Please design the scraping blade for enamelled copper wire of 0.3 to 3 mm. Three of them, 120 degrees apart, spin round the wire at a rated 10,000 rpm while the user draws it out.

Take the rear end of the edge as origin, x forward along the wire and y outward. The blade is joined to a flat on a steel arm. This flat lies in the plane z = 0, which passes through the spin axis. It runs from x 0 to 3, centred on y 5.2, and narrows from 2.5 to 1.2 mm. The blade lies on its +z side and moves toward -z as it spins.

When open, the origin stands 1.8 mm from the axis. The arm then swings the blade inward until it meets the wire, by 5.3 degrees at most, and in that last position the edge must lie along the wire. On the thinnest wire the three edges nearly meet and must not touch.

A fixed funnel ends at x 8, and the guard's bore is at y 9.8. The edge presses with up to 8 N and drags with 7 N. Quantity: 15,000 a year.

Scraping enamel all day wears an edge quickly, so the blade is tungsten carbide, which also takes a silver braze. It is wire-cut from ground strip 1 mm thick. The outline is flat and needs no pressing die, and only the bevel is ground afterwards.

The outline is a sector of 6.5 mm radius. That covers the arm's flat to within 0.1 mm, and stays 1.5 mm short of the funnel and 3.3 mm inside the guard when open. The edge leans 5.3 degrees outward toward the front, so it comes parallel to the wire when the arm has swung fully in. Thicker wire stops the arm sooner: on 3 mm wire it swings only 0.9 degrees, so the edge still leans 4.4 degrees and scrapes with its rear end alone.

One flat face does two jobs: it is the braze face and the radial leading face, which gives zero rake, so the edge scrapes and is less apt to dig into the copper. A single 45 degree bevel behind the edge gives clearance, and makes room for the other two blades near the axis.

The part in build123d (millimetres):

```python
"""Blade."""

import math
from build123d import *

SHUT = 5.3  # the arm's full swing from open, in degrees; there the three edges stand round a circle of 0.13
BLADE_R = 6.5
BLADE_T = 1
BEVEL = 45  # the edge's angle; the leading face is radial, so the rake is 0 and the clearance 45
LOW = (Align.CENTER, Align.CENTER, Align.MIN)
BLADE_TIP = (BLADE_R * math.cos(math.radians(SHUT)), BLADE_R * math.sin(math.radians(SHUT)))  # the edge lies along the wire when the arm is shut

with BuildPart() as blade:
    with BuildSketch():
        with BuildLine():
            Polyline((0, BLADE_R), (0, 0), BLADE_TIP)
            RadiusArc(BLADE_TIP, (0, BLADE_R), -BLADE_R)
        make_face()
    extrude(amount=BLADE_T)
    with Locations(Rot(0, 0, SHUT) * Rot(BEVEL, 0, 0)):
        Box(3 * BLADE_R, BLADE_R, BLADE_R, align=LOW, mode=Mode.SUBTRACT)

result = blade.part
```
